A helmet-worn binocular hangs by a plastic plug with a sprung 6 mm steel ball at each end, and this part holds and guides one ball. The plug's end has a hole tapped M11 x 1, 7 mm deep, over a 10 mm bore. The ball's tip must rest 2.5 mm beyond the plug's end face and be able to go in by 1.6 mm, while the helmet mount leaves 1.2 mm beside that face for anything but the ball. One coil spring, 5.8 mm across, lies between the two balls and pushes with 38 N at rest and about 60 N with both pressed in; a crash adds 40 N sideways on the ball. It works outdoors in damp, and 4,000 are needed a year.

The ball has to be kept in, guided straight, and put in from behind with the spring. I turn one sleeve from 303 stainless, which resists damp, and passivate it.

The 6.1 mm bore gives the ball 0.05 mm a side and also guides the spring. At the front it closes to a 5.6 mm lip, 0.3 mm thick, which stops the ball with its tip 2.5 mm beyond the plug. Even 60 N would put only 60/(π × 5.6 × 0.3) = 11 MPa of shear on the lip.

An 11.8 mm rim seats on the plug's face. It is 0.9 mm high, inside the 1.2 mm allowed. Behind it come a thread relief and the M11 thread, which ends 6 mm deep and so never bottoms in the 7 mm hole. The sleeve runs on to 15 mm with a 0.8 mm wall. No hexagon fits beside the mount, so two 1 mm holes in the rim take a pin spanner.

CAD program (FreeCAD, mm):

```python
"""Ball sleeve."""

import FreeCAD as App
import Part
from FreeCAD import Vector

SLEEVE_M = 11
SLEEVE_D = 11.8
SLEEVE_RIM = 0.9
SLEEVE_L = 15
SLEEVE_BORE = 6.1
LIP_D = 5.6
LIP_T = 0.3
SLEEVE_THREAD, SLEEVE_TAIL = 6, 7.7
SPANNER_R, SPANNER_D, SPANNER_DEEP = 4.1, 1, 0.8  # two holes for a pin spanner
SLEEVE = [(SLEEVE_TAIL - 0.4, -SLEEVE_L), (SLEEVE_TAIL, 0.2 - SLEEVE_L), (SLEEVE_TAIL, -SLEEVE_THREAD), (SLEEVE_M - 1.4, -SLEEVE_THREAD),
          (SLEEVE_M, 0.7 - SLEEVE_THREAD), (SLEEVE_M, 0), (SLEEVE_D, 0), (SLEEVE_D, 0.4), (SLEEVE_D - 2.4, SLEEVE_RIM)]
SLEEVE_IN = [(SLEEVE_BORE, -SLEEVE_L), (SLEEVE_BORE, SLEEVE_RIM - LIP_T - 0.15), (LIP_D, SLEEVE_RIM - LIP_T), (LIP_D, SLEEVE_RIM)]
SLEEVE_GROOVES = [(SLEEVE_M - 1.3, -1.6, 0)]


def turned(outside, inside, grooves=()):
    """A round body from its outside and inside corners, with grooves outside."""
    points = [Vector(d / 2, 0, z) for d, z in outside + inside[::-1]]
    profile = Part.Face(Part.makePolygon(points + points[:1]))
    body = profile.revolve(Vector(0, 0, 0), Vector(0, 0, 1), 360)
    for d, start, end in grooves:
        base = Vector(0, 0, start)
        ring = Part.makeCylinder(d / 2 + 10, end - start, base).cut(
            Part.makeCylinder(d / 2, end - start, base)
        )
        body = body.cut(ring)
    return body


holes = [
    Part.makeCylinder(SPANNER_D / 2, SPANNER_DEEP, Vector(x, 0, SLEEVE_RIM - SPANNER_DEEP))
    for x in (SPANNER_R, -SPANNER_R)
]
sleeve = turned(SLEEVE, SLEEVE_IN, SLEEVE_GROOVES).cut(holes)

result = sleeve
Part.show(result)
```
